- Closes the outer face of a carrying handle's hub on a pool robot, and clamps the hub onto its pivot.
- Datum: the pivot's axis and its flat end face, z = 0, outward positive.
- Pivot: 26.5 mm across at its end, widening inward by 0.6° a side. It takes two 3.5 mm screws at (±6.5, +6), with heads 6.6 mm across. A 5.4 mm hole through its end at (0, +8.5) leaves room for the insert's barb.
- Hub: bore 39.6 mm, stepping out to 41.8 mm at z = 4.5. Its rim is at z = 7.8.
- A soft insert lies in the cap's face, in a hollow 5 mm deep. Its 3.4 mm stud at (0, +8.5) has a 4.4 mm barb that catches at z = -0.1.
- The handle lifts 125 N a hub across the axis. The hub's own web carries that; the cap stops the hub from sliding off.
- Chlorinated water and sun. 40,000 a year.

The cap sits outside in the sun, so it is moulded in ASA. It is a dish with a 2.8 mm wall, whose underside follows the face on an arc of 20.3 mm radius about the centre of the face's 17.5 mm arc. An arc of its own, set 2.8 mm below floor and rim, would close in on the face and leave 1.4 mm just inside the edge; this neck carries the clamping force, and feeds the edge as it is moulded. Below the step the dish keeps within 38.4 mm across, and clears the hub's bore by 0.6 mm a side. The neck is 2.0 mm, not 2.8 mm, even with the edge lowered as below, because the hub's step takes the room under it. It stays the thinnest place, beside an edge 3.5 mm thick. The floor lies 5 mm below the rim for the insert, and its underside meets the pivot's end at z = 0.

A 41.6 mm edge rests on the hub's step, with 0.1 mm of play all round. The two screws pull the hub inward while the floor bears on the pivot. If edge and floor landed together, a tenth of a millimetre in the mouldings could let the floor take the whole pull and leave the hub loose. So the edge's underside is at z = 4.3, 0.2 mm lower than the hub's step: it lands first, and the screws bend the dish until the floor bears too. The edge then stands 0.2 mm proud of the hub's rim.

Behind the dish a ring about 2 mm thick reaches 9 mm down over the pivot, with about 0.1 mm of play a side. It centres the cap before the screws go in.

The screw heads need a flat seat in a curved dish, so each has a 7.4 mm counterbore down to floor level. The stud hole is 3.6 mm: the shank passes freely, and the barb catches by 0.4 mm a side.

The dish faces the cavity and the ring faces the core, so the tool needs no slides.

The model, in OpenSCAD:

```openscad
// Hub cap. Z runs outward along the pivot's axis; the pivot's end face, z = 0 in the brief, lies at Z = 203.2 here.

$fn = 180;

wall = 2.8;
draft = 0.5;
small_clear = 3.9;
small_boss = 7.4;
stud_hole = 3.6;
pad_x = 177.3;
hub_x = 211;
hub_face_d = 44.5;
hub_dish = 5;
pivot_neck_d = 27;
washer_t = 0.5;
// the dished faces are screwed-on caps
cap_r = 20.8;
cap_step_x = 207.7;
hub_bore_r = 19.8;
pivot_screws = [[6.5, 6], [-6.5, 6]];
button_stud = [0, 8.5];

hub_seat_x = hub_x - hub_dish - wall;
hub_root_x = pad_x + washer_t;
cap_edge_x = cap_step_x - 0.2;  // the edge lands on the hub's step before the floor lands on the pivot
pivot_tip_r = pivot_neck_d / 2 - (hub_seat_x - hub_root_x) * tan(0.6);

// The dish: a flat floor out to floor_r, then an arc up to the rim
floor_r = 8;
dish_end = hub_face_d / 2 - 2;
bend = (pow(dish_end - floor_r, 2) + pow(hub_dish, 2)) / (2 * hub_dish);
cap_top_r = cap_r - 0.04 * (hub_x - cap_edge_x) / (hub_x + 1 - cap_edge_x);

// Points of an arc about the centre of the dish's arc, between two distances from the axis
function dish_arc(r, from, to, steps = 48) =
    let (a = asin((from - floor_r) / r), b = asin((to - floor_r) / r))
    [for (i = [0 : steps])
        let (t = a + (b - a) * i / steps)
        [floor_r + r * sin(t), hub_x - hub_dish + bend - r * cos(t)]];

// A round boss or core pin along Z, d across at its tip and wider at its root
module peg(d, root, tip, taper = draft) {
    translate([0, 0, tip])
        cylinder(h = root - tip, d1 = d, d2 = d + 2 * (root - tip) * tan(taper));
}

module cap_profile() {
    // an arc about the centre of the face's arc keeps the wall even
    polygon(concat(
        [[0, hub_seat_x], [0, hub_x - hub_dish]],
        dish_arc(bend, floor_r, dish_end),
        [[cap_top_r, hub_x], [cap_r, cap_edge_x], [hub_bore_r - 0.6, cap_edge_x]],
        dish_arc(bend + wall, hub_bore_r - 0.6, floor_r)
    ));
    // Socket for the pivot
    translate([pivot_tip_r, hub_seat_x])
        polygon([[0.08, 2.6], [2.2, 3.6], [2, -9], [0.7, -9], [0.2, -8]]);
}

module cap() {
    difference() {
        rotate_extrude() cap_profile();
        for (spot = pivot_screws)
            translate(spot) {
                peg(small_boss, hub_x, hub_x - hub_dish);
                peg(small_clear, hub_x, hub_seat_x - 1, 0);
            }
        translate(button_stud)
            peg(stud_hole, hub_x, hub_seat_x - 0.5, 0);
    }
}

cap();
```
